Needed: the lower outer wall of a scanner pod at the front corner of a driverless truck, below the slot through which the scanner looks. Rack posts and pallets will scrape it now and then.

Datum: x from the truck's centre plane, y from the bumper's front edge, z from the floor.

- It stands on a steel foot plate whose top is at z = 45. That plate reaches to x = 465 and y = 0, with a 103 mm corner radius.
- It meets an inner wall whose outboard face is at x = 275 and whose front edge is at y = 10, and an end wall whose front face is at y = 400.
- The scanner's window spans z = 105 to 151 and sweeps the whole corner. Nothing may rise into it.
- The foot plate should stand out beyond the wall and take the first touch.
- The pod is handed, and 800 walls are needed a year.

The wall has to turn a corner and take scrapes, so it is one strip of 5 mm S235, laser-cut and bent. A single piece leaves no joint where knocks land.

It is 56 mm high. On the foot plate that brings its top edge to z = 101, 4 mm below the scanner's window.

The outer faces lie at x = 460 and y = 10. The foot plate therefore stands out 5 mm at the side and 10 mm in front. The corner has an outer radius of 95 mm and an inner one of 90 mm, which slides along an obstacle instead of catching it. So large a radius is formed in many small steps or rolled.

Both legs end square against the inner wall and the end wall, ready for welding. The strip is symmetrical about its mid-height, so one piece turned over serves the other side.

The model, in build123d:

```python
"""Pod wall. x and y are the truck's; z = 0 is the wall's lower edge, 45 above the floor."""

import math
from build123d import *

POD_X0, POD_X1, POD_Y0, POD_Y1, POD_R = 275, 460, 10, 400, 95
POD_WALL_T = 5
POD_WALL_H = 56


def path(points, closed=False):
    """Lines through (x, y) or (x, y, corner radius)."""
    edges, ends = [], []
    for k, p in enumerate(points):
        here = Vector(p[0], p[1])
        if len(p) < 3 or not p[2]:
            ends.append((here, here))
            continue
        a, b = ((Vector(*points[i % len(points)][:2]) - here).normalized() for i in (k - 1, k + 1))
        half = math.acos(a.dot(b)) / 2
        ends.append((here + a * (p[2] / math.tan(half)), here + b * (p[2] / math.tan(half))))
        edges.append(Edge.make_three_point_arc(ends[-1][0], here + (a + b).normalized() * (p[2] / math.sin(half) - p[2]), ends[-1][1]))
    edges += [Edge.make_line(a[1], b[0]) for a, b in zip(ends, ends[1:] + ends[:closed]) if (a[1] - b[0]).length > 1e-6]
    return Wire.combine(edges)[0]


def outline(points):
    face = Face(path(points, True))
    return face if face.normal_at().Z > 0 else -face


def strip(points, t, r):
    """The section of a bent sheet: points follow one face, the metal lies to their right, r is the inner radius."""
    ways = [(Vector(*b) - Vector(*a)).normalized() for a, b in zip(points, points[1:])]
    near, far = [], []
    for p, a, b in zip(points, ways[:1] + ways, ways + ways[-1:]):
        turn, out = a.cross(b).Z, Vector(a.Y + b.Y, -a.X - b.X) * (t / (1 + a.dot(b)))
        near.append((*p, 0 if abs(turn) < 1e-9 else r + t * (turn < 0)))
        far.append((p[0] + out.X, p[1] + out.Y, 0 if abs(turn) < 1e-9 else r + t * (turn > 0)))
    return outline(near + far[::-1])


with BuildPart() as wall:
    extrude(strip([(POD_X1, POD_Y1), (POD_X1, POD_Y0), (POD_X0, POD_Y0)], POD_WALL_T, POD_R - POD_WALL_T), POD_WALL_H)

result = wall.part
```
